A fan wheel made as two halves has to be joined in the middle and fixed to a motor shaft. Take the plane midway between the halves as datum. Each half ends in a steel disc 1.2 mm thick with a 29.1 mm bore and four 4.1 mm holes on a 43 mm circle. Bent blade claws stand 0.7 mm proud of each disc toward the other, at radii above 100 mm, and must not meet.

The shaft comes from the right. It is 12.7 mm in diameter with a flat 1 mm deep, has a 17 mm shoulder 4 mm right of the datum, which locates the wheel, and ends 36 mm to the left. Torque is 3.9 N m at 1,350 rpm. A fitter must be able to release the wheel with a hand key through the left inlet. The air is clean and indoor. 3,000 a year.

Everything about this part is round and has to share one axis, so it is turned from free-cutting steel, then drilled, tapped and zinc plated. Bore and disc seats are cut in one chucking, which keeps the wheel true to the shaft.

A flange 56 mm across and 2 mm thick sits on the datum between the discs. Its thickness keeps the claws apart: two of 0.7 mm need 1.4. Four 4.1 mm holes take the rivets, each carrying 3.9 / (4 x 0.0215) = 45 N.

The body is 29 mm in diameter and centres both discs. It reaches 4 mm to the right, where its end meets the shaft's shoulder, and 30 mm to the left.

An M8 set screw 19 mm left of the datum bears on the shaft's flat, within reach of a key from the left inlet. The wall there is 8 mm thick, about six turns of thread. Chamfers of 0.5 mm at the ends ease the shaft and the discs on.

The model, in CadQuery:

```python
"""Hub. Its flange lies about z = 0 between the two discs, and leaves room there for the claws."""

import cadquery as cq

RIVET_HOLE = 4.1
SHAFT = 12.7
HUB_D, HUB_L, HUB_NOSE, HUB_FLANGE_D, HUB_FLANGE, HUB_CHAMFER = 29, 30, 4, 56, 2, 0.5
HUB_PCD, HUB_RIVETS, SET_SCREW, SET_SCREW_AT = 43, 4, 8, 19

flange = (
    cq.Workplane("XY")
    .circle(HUB_FLANGE_D / 2)
    .polarArray(HUB_PCD / 2, 45, 360, HUB_RIVETS)
    .circle(RIVET_HOLE / 2)
    .extrude(HUB_FLANGE / 2, both=True)
)

set_screw = (
    cq.Workplane("YZ")
    .center(0, -SET_SCREW_AT)
    .circle(SET_SCREW / 2)
    .extrude(HUB_D)
)

hub = (
    cq.Workplane("XY", origin=(0, 0, -HUB_L))
    .circle(HUB_D / 2)
    .extrude(HUB_L + HUB_NOSE)
    .faces("<Z").edges().chamfer(HUB_CHAMFER)
    .faces(">Z").workplane().hole(SHAFT)
    .faces(">Z").edges().chamfer(HUB_CHAMFER)
    .union(flange)
    .cut(cq.Workplane("XY", origin=(0, 0, -HUB_L)).circle(SHAFT / 2).extrude(HUB_L + HUB_NOSE))
    .cut(set_screw)
)

result = hub
```
